Three of these hold the lid of a film carriage above its tray, and they alone set the lid's height, on which the roller bearings at both ends depend. The tray's top face is the datum and the lid's underside lies 562 mm above it; the tray is 3 mm steel and the lid 5 mm, each with a 6.6 mm hole on the pillar's axis, and motor, screen and walls leave a free space 20 mm across. One pillar may have to carry 1,300 N when somebody leans on the lid's overhanging end, in a dry hall, and 750 are made a year.

Length is the one size that matters here, so each pillar is a bright bar faced on the lathe to 562 mm. Facing also squares the ends, so the screws do not pull it crooked.

A diameter of 12 mm fits the free space and leaves 3 mm of metal round an M6 thread, of which a ring 2.7 mm wide sits on tray and lid, outside their 6.6 mm holes. As a strut it is far from its limit: π² x 210,000 x 1,018 / 562² gives 6.7 kN before it buckles, against 1,300 N.

Both ends are tapped M6, 16 mm deep. An M6 x 16 screw then enters by 13 mm through the tray and 11 mm through the lid, so one screw length does for both. Free-cutting steel taps cleanly, and zinc plating is enough indoors.

The part in build123d (millimetres):

```python
"""Pillar."""

from build123d import *

PITCH = {3: 0.5, 4: 0.7, 5: 0.8, 6: 1, 8: 1.25, 10: 1.5}
END_THREAD = 16  # depth of the thread in each end of the pillar
TRAY_H = 33
TOP_Z = 595
PILLAR_D = 12
Z = Vector(0, 0, 1)
CUT = Mode.SUBTRACT


def rod(d, start, way, length, mode=Mode.ADD):
    with Locations(Plane(start, z_dir=way)):
        Cylinder(d / 2, length, align=(Align.CENTER, Align.CENTER, Align.MIN), mode=mode)


def drill(d, mouths, way, depth):
    for mouth in mouths:
        rod(d, mouth, way, depth, CUT)


def tap_blind(d, mouths, way, depth):
    drill(d, mouths, way, depth)
    core, deep = round(d - PITCH[d] + 0.01, 1), depth + 3 * PITCH[d]
    drill(core, mouths, way, deep)
    for mouth in mouths:
        with Locations(Plane(mouth, z_dir=way).offset(deep)):
            Cone(core / 2, 0, 0.3 * core, align=(Align.CENTER, Align.CENTER, Align.MIN), mode=CUT)


length = TOP_Z - TRAY_H
with BuildPart() as bar:
    rod(PILLAR_D, (0, 0, 0), Z, length)
    tap_blind(6, [(0, 0, 0)], Z, END_THREAD)
    tap_blind(6, [(0, 0, length)], -Z, END_THREAD)

result = bar.part
```
